On the ROV, wires run in air-filled hoses that are pushed onto copper elbows. A plain copper end won't hold a hose, so each needs an end piece.

The elbow's end is straight for 26 mm, 22.2 mm outside and 19.8 mm inside. The hose is soft reinforced PVC, 22 mm bore and 32 mm outside, and reaches 23 mm back from the elbow's end. A 12 mm wide clamp has to fit on it within that length, behind your piece. Five leads are pulled through by hand, so nothing may narrow the elbow's bore or cut them. The joint works at 5 m in pool water. Somebody will one day lift the vehicle by a hose: 220 N along it. We need four a year.

A shoulder that is larger than the hose's bore, with the clamp behind it, stops the hose from sliding off. I turn it from brass C360, which solders well to copper.

A socket of 22.3 mm, 7 mm deep, slips over the elbow with 0.05 mm all round for solder. The joint has 488 mm², so 220 N gives 0.45 MPa. The outside is 25 mm, which stretches the hose by 14% and leaves 1.35 mm of brass over the copper. Behind the shoulder 16 mm of hose remain for the 12 mm clamp.

The nose tapers over 6 mm to 21.6 mm, just under the hose's bore, so the hose starts by hand. Inside, the bore continues at the elbow's 19.8 mm, and its mouth is broken by 0.3 mm for the wires. How well the clamped hose holds 220 N has to be tested.

The model, in FreeCAD:

```python
"""Hose barb. The elbow's end stops at z = 0, and the hose comes down over the nose."""

import FreeCAD as App
import Part
from FreeCAD import Vector

elbow_bore = 19.8
elbow_socket = 22.3
elbow_seat = 7
barb_d, barb_tip_d, barb_nose, barb_break = 25, 21.6, 6, 0.3  # a brass barb is soldered over each elbow's end


def lathe(*points):
    """Half a section about Z, through (radius, z), turned into a solid."""
    corners = [Vector(radius, 0, z) for radius, z in points]
    face = Part.Face(Part.makePolygon(corners + corners[:1]))
    return face.revolve(Vector(0, 0, 0), Vector(0, 0, 1), 360)


r = elbow_bore / 2
barb = lathe((elbow_socket / 2, 0), (elbow_socket / 2, -elbow_seat), (barb_d / 2, -elbow_seat), (barb_d / 2, 0), (barb_tip_d / 2, barb_nose),
             (r + barb_break, barb_nose), (r, barb_nose - barb_break), (r, 0))

result = barb
Part.show(result)
```
